- Anchors one hinge leaf in the edge of a satellite's solar panel, a sandwich with a 12 mm honeycomb core and 0.3 mm metal skins.
- The leaf lies on the cell side. Its two M4 x 12 screws stand 14 mm in from the panel's edge and 28 mm apart; leaf, film and skin take 3.4 mm of their length.
- A shoulder on the leaf, up to 52 mm wide, butts on the panel's edge and sets the hinge's place. The skins stop 0.5 mm short there.
- When the wing latches, a leaf reaching 35 mm in from the edge brings 21 N m; another kind, reaching 24 mm, brings 12 N m. Both moments act about the edge.
- Vacuum, -40 to 70 °C.
- 360 a year.

Honeycomb can't hold a thread or a butting shoulder, so I bury a solid block as thick as the core, 12 mm, and bond it to both skins. It's 56 mm wide, to back the whole 52 mm shoulder, and its milled end is the face that the leaf butts on.

The short leaf pries hardest. Its last 3 mm lie over the window behind the screws, with only skin under them, so it bears on the window's edge: 12 N m over the 7 mm from there to the screws is 1.7 kN, or 860 N a screw, which an M4 still bears easily. Each M4 thread goes right through and has 8.6 mm of screw in it. The larger moment becomes 21 N m/12.3 mm = 1.7 kN in each skin. The block reaches 40 mm into the panel, which gives about 1,600 mm² of bond a side and 1.1 MPa of shear.

Behind the screws a 14 x 46 mm window saves 20 g and leaves 5 mm walls. It's milled from 6061, with 4.5 mm corners for the cutter.

The skins close the window on both sides. Without a vent, the air trapped in it would press 63 N on each of them in vacuum and work at the bond. So a 2 mm hole runs from the milled end into the window, midway between the screws and at half the block's thickness, clear of the glue on both faces. The leaf's shoulder would cover its mouth, so a groove 3 mm wide and 0.5 mm deep crosses the end there and lets the air out at the back, where the skin stops short. The groove is wiped free of glue before the leaf goes on.

The part in OpenSCAD (millimetres):

```openscad
// Hinge insert. Takes the two screws of a leaf. The bonding jig holds the milled ends of an edge's two inserts in line, and the leaves' shoulders butt on them

$fn = 96;

WING_CORE = 12;
LEAF_IN = 14;
LEAF_PITCH = 28;
BEAM_W = 40;
BEAM_H = 56;
VENT_D = 2;
GROOVE_W = 3;
GROOVE_DEPTH = 0.5;  // as far as the skins stop short of the milled end
eps = 0.01;

module rounded_rectangle(w, h, r) {
    offset(r = r)
        square([w - 2 * r, h - 2 * r], center = true);
}

difference() {
    linear_extrude(WING_CORE)
        difference() {
            translate([0, -BEAM_H / 2])
                square([BEAM_W, BEAM_H]);
            square([2 * GROOVE_DEPTH, GROOVE_W], center = true);  // keeps the vent open under the leaf's shoulder
            translate([BEAM_W - 12, 0])
                rounded_rectangle(14, BEAM_H - 10, 4.5);
        }

    for (k = [-1, 1])
        translate([LEAF_IN, k * LEAF_PITCH / 2, -eps])
            cylinder(d = 4, h = WING_CORE + 2 * eps);

    // vents the window through the milled end
    translate([-eps, 0, WING_CORE / 2])
        rotate([0, 90, 0])
            cylinder(d = VENT_D, h = BEAM_W - 12 + eps);
}
```
